Two metal fingers of a robot close on a full paper cup. The pad between finger and cup must hold it without denting it.

- Datum: cup axis; z 0 is 68 mm above the cup's base.
- Cup: a cone, 56 across at the base and 75.4 at 89 mm, where the rim begins. Filled weight 0.5 kg, outside up to 70 °C.
- Finger: hollow face of radius 38.5 about the axis, 22 high, reaching 40° to one side of the pad's middle and 28° to the other.
- Closing force: 10 N on each finger.
- Food area, wiped daily. The cup must stay upright.
- Two on each gripper: 240 a year.

A straight pad would touch a cone along one edge, dent the card there and let the cup tilt. This pad is a wedge. Its back has the finger's 38.5 mm radius and its face has the cup's cone, so it is 4.4 mm thick at the bottom and 2.2 mm at the top.

It is 20 mm high and covers 48° of the cup, about 30 mm of arc. That spreads 10 N over some 590 mm², or 0.017 N/mm². The face is drawn 0.2 mm inside the cup's surface. To squeeze it by all of that would take over 50 N with silicone of about 1.5 N/mm²; 10 N presses it in by only some 0.04 mm. As the face has the cup's slope, it still bears over its whole height. The cup's thin card gives more than the pad, so the fingers close past their drawn place. Whether the card takes 10 N a side without a dent is still to be tried, on a full cup without its lid; if it dents, the closing force must come down, and the grip be tried again with 0.5 kg. As the cup widens upward, its weight settles it into the pads.

Silicone grips card, stands 70 °C and suits food. The shape has no undercut, so a simple two-part mould makes it. It is glued into the finger.

The part in OpenSCAD (millimetres):

```openscad
// Finger pad.

$fn = 180;

CUP_TOP = 76;
CUP_BASE = 56;
CUP_H = 92;
GRIP_HIGH = 68;
PAD_BACK = 38.5;
PAD_H = 20;
PAD_ARC = 24;
PAD_SQUEEZE = 0.2;

// Radius of the pad's face at height z.
function face(z) =
    (CUP_BASE + (CUP_TOP - 0.6 - CUP_BASE) * (GRIP_HIGH + z) / (CUP_H - 3)) / 2 - PAD_SQUEEZE;

// A wedge whose face has the cup's cone, so that it bears over its whole height; z is up.
module finger_pad() {
    rotate([0, 0, -PAD_ARC])
        rotate_extrude(angle = 2 * PAD_ARC)
            polygon([
                [face(-PAD_H / 2), -PAD_H / 2],
                [PAD_BACK, -PAD_H / 2],
                [PAD_BACK, PAD_H / 2],
                [face(PAD_H / 2), PAD_H / 2]
            ]);
}

finger_pad();
```
